Before mist enters an upright pleated filter cartridge, it passes through a wrap of three layers. Please design the outermost layer, which the air meets first.

The air flows inward at 1070 m³/h, at 5 to 40 °C, and carries neat oil or water-based coolant. The wrap is soaked most of the time and is replaced when it clogs.

Datum: the cartridge's axis and base. The two layers beneath measure 464 mm across and stand from 11 to 296 mm above the base. Each is 6 mm thick and weighs 123 g/m². Two end stops close beside the base rise to 10 mm. Ribs on either side of the cartridge leave 516 mm between their faces. Hook tape, about 50 mm wide, is at hand to fasten it.

The layer carries only itself and the oil it catches. We need 400 a year.

The first layer should catch the large drops through its whole depth, and leave the finer ones to the layers beneath. I use felt in its loftiest form, a polyester fleece 20 mm thick that weighs 227 g/m². That is 0.227 / 0.020 = 11 kg/m³, against 0.123 / 0.006 = 20.5 kg/m³ beneath. With the denser fleece outside, oil would collect at the surface first.

It is a plain strip, 285 mm wide and about 1.52 m long, cut to size and laid round the cartridge. Its ends meet with a gap of about 2 mm, which the hook tape covers. It weighs only 0.227 x 1.52 x 0.285 = 0.1 kg dry.

The width matches the layers beneath, so the lower edge hangs 1 mm above the end stops. Outside, the wrap measures 504 mm, which leaves 6 mm to the rib on each side.

CAD program (OpenSCAD, mm):

```openscad
// Outer wrap, about the cartridge's axis. Its lower edge lies on z = 0, which is 11 mm above the cartridge's base.

$fn = 360;

CARTRIDGE_R = 223;
CARTRIDGE_H = 310;
CAP_T = 1;
CAP_LIP = 14;
CAP_BEND = 2;
POTTING_H = 10;
BRIM = CAP_T + POTTING_H;
OUTER_LINER_R = CARTRIDGE_R - CAP_T - CAP_BEND;
WRAP_LAYERS = [6, 6, 20];
WRAP_H = CARTRIDGE_H - BRIM - CAP_LIP;
WRAP_ARC = 359.5;

// Total thickness of the layers from the first up to index i.
function build_up(layers, i) = i < 0 ? 0 : layers[i] + build_up(layers, i - 1);

// A sheet rolled to an outer radius, from +x round z.
module rolled(radius, thickness, height, arc = 360) {
    rotate_extrude(angle = arc)
        translate([radius - thickness, 0])
            square([thickness, height]);
}

layer = 2;

rolled(OUTER_LINER_R + build_up(WRAP_LAYERS, layer), WRAP_LAYERS[layer], WRAP_H, WRAP_ARC);
```
